A 3 kg battery pack lies in a trough in a moving robot and must not rattle or slide endways. The pack is 190 mm long and its end face is 70 wide by 112 high, with 4 mm rounded edges. Steel lids close both ends of the trough, 197 mm apart inside.

Design what fills the gap at the closed end. Pack lengths vary by 1 mm either way. Measured from the pack's underside, the lid has screw heads 12 mm below it and an open window from 82 mm up, so keep between 0 and 75 mm. The pack is changed from the other end by shop staff, who must be able to push it home by hand. 1,000 a year.

The gap is 7 mm, give or take 1, and the filler has to push back over that whole range. A 10 mm foam block does so: it is squeezed 3 mm on a normal pack, 2 on a short one and 4 on a long one. A rigid packer would rattle on a short pack and stop the lid from closing on a long one.

The foam must be soft, and its grade is still to be chosen. The pad's face is about 2,550 mm², so every 10 kPa takes 25.5 N. Squeezed 4 mm, the foam may press back with 40 kPa at most, which is a hand push of about 100 N; a firm foam of 80 kPa would need 200 N. Squeezed 2 mm, and after months under load, it must still give 12 kPa, or 30 N, which is the pack's own weight.

The pad is 58 mm wide and 44 mm high. That leaves 6 mm on each side of the pack's end face, clear of its rounded edges, and fits in the height below the window. Its corners have a 3 mm radius.

It is a plain outline in soft sheet, so it is die-cut in one stroke. It has no holes or steps, and can be stuck on either way up.

CAD program (OpenSCAD, mm):

```openscad
// Battery pad, lying flat: y is up the lid, z is the thickness. The origin is the middle of one face, and sits 28 mm above the pack's underside.

$fn = 96;

PAD = [58, 44];
PAD_T = 10;
PAD_RADIUS = 3;

module oblong(size, radius) {
    offset(r = radius)
        square([size[0] - 2 * radius, size[1] - 2 * radius], center = true);
}

linear_extrude(height = PAD_T)
    oblong(PAD, PAD_RADIUS);
```
